A small DC motor in a hobby servo needs a pinion on its shaft. Heights are from the motor's front face.
- Shaft: 1.5 mm thick, ending at 2.55, with four sharp ridges, 1.6 mm over their tips, from 1.25 to 2.35. The motor's boss is 1 mm high.
- Mating wheel: nylon, 51 teeth, module 0.3, 20 degrees, shift -0.4, axis 9.0 away, from 1.25 to 2.25. Ratio 51:9. Its teeth are moulded a further 0.03 mm inward and 0.02 mm thinner, as nylon swells in room air.
- The motor is fitted with its pinion on, through a 4.5 mm hole; a roof stands at 2.75.
- Torque 0.0018 N m at stall, speed up to 11,600 rpm, both directions.
- It must stay on the shaft without slipping; 300,000 a year.

Nine teeth of module 0.3 leave only 0.35 mm of metal between tooth root and bore. That is thin for a plastic pressed on a shaft, so the pinion is brass C360: turned, drilled and parted from rod, then hobbed.

A plain press fit would stretch this thin ring and could split it at a tooth gap. The bore is therefore 1.5 mm, the size of the shaft, and only the four ridges cut in, by 0.05 mm each. They have to carry 0.0018 N m / 0.75 mm = 2.4 N between them. A 0.1 mm chamfer at the motor side starts the shaft.

The teeth are shifted outward by 0.4 module, which thickens their roots and reduces undercut. Their tips are trimmed a little to keep a land. Over the tips the pinion is 3.5 mm, so it passes the 4.5 mm hole. Its 1.4 mm length covers the wheel with some to spare at both faces.

CAD program (build123d, mm):

```python
"""Motor pinion, drawn upside down: z = 0 is the end flush with the shaft's, 2.55 from the motor's front face, and z points to the motor."""

from math import acos, cos, pi, radians, sin, tan
from build123d import *

STAGES = [(0.3, 9, 51, 0.4), (0.3, 10, 50, 0.4), (0.5, 8, 28, 0.3), (0.6, 11, 27, 0.25)]  # 243 to 1 in all
TOOTH_FORMS = [(20, 1.25, 0.95), (20, 1.25, 0.95), (25, 1.15, 0.9), (25, 1.15, 0.95)]
BACKLASH = 0.12  # in modules
PINION_H = 1.4
PINION_BORE = 1.5
PINION_LEAD_IN = 0.1
ON_BASE = (Align.CENTER, Align.CENTER, Align.MIN)


def level(z):
    return Plane.XY.offset(z)


def polar(radius, angle):
    return radius * cos(angle), radius * sin(angle)


def gear_radii(stage, teeth, shift):
    """Root and tip radius; a pinion's tips are shortened to keep a land."""
    module, pinion_teeth, _, _ = STAGES[stage]
    _, dedendum, pinion_addendum = TOOTH_FORMS[stage]
    addendum = pinion_addendum if teeth == pinion_teeth else 1
    return module * (teeth / 2 - dedendum + shift), module * (teeth / 2 + addendum + shift)


def gear_outline(stage, teeth, shift, z, turn=0, thinning=0):
    """Involute spur teeth with round roots; the first tooth lies `turn` pitches from +x."""
    module, alpha = STAGES[stage][0], radians(TOOTH_FORMS[stage][0])
    root, tip = gear_radii(stage, teeth, shift)
    base = module * teeth / 2 * cos(alpha)
    foot = max(base, root + 0.3 * module)

    def half_tooth(radius):
        roll = acos(base / radius)
        return (pi / 2 + 2 * shift * tan(alpha) - BACKLASH / 2 - thinning / module) / teeth + tan(alpha) - alpha - tan(roll) + roll

    flank, pitch = (foot, (foot + tip) / 2, tip), 2 * pi / teeth
    with BuildSketch(level(z)) as outline:
        with BuildLine():
            for k in range(teeth):
                middle = (k + turn) * pitch
                rising = [polar(r, middle - half_tooth(r)) for r in flank]
                falling = [polar(r, middle + half_tooth(r)) for r in reversed(flank)]
                ThreePointArc(*rising)
                ThreePointArc(rising[-1], polar(tip, middle), falling[0])
                ThreePointArc(*falling)
                ThreePointArc(falling[-1], polar(root, middle + pitch / 2), polar(foot, middle + pitch - half_tooth(foot)))
        make_face()
    return outline.sketch


def pinion_outline(stage, z, turn=0.5):
    _, teeth, _, shift = STAGES[stage]
    return gear_outline(stage, teeth, shift, z, turn)


def rim(part, diameter, z, x=0):
    """The circular edges of that diameter at that height."""
    circles = part.edges().filter_by(GeomType.CIRCLE)
    return circles.filter_by(lambda e: abs(2 * e.radius - diameter) < 0.01 and (e.arc_center - Vector(x, 0, z)).length < 0.01)


with BuildPart() as pinion:
    extrude(pinion_outline(0, 0, turn=0), PINION_H)
    Cylinder(PINION_BORE / 2, PINION_H, align=ON_BASE, mode=Mode.SUBTRACT)
    chamfer(rim(pinion, PINION_BORE, PINION_H), PINION_LEAD_IN)

result = pinion.part
```
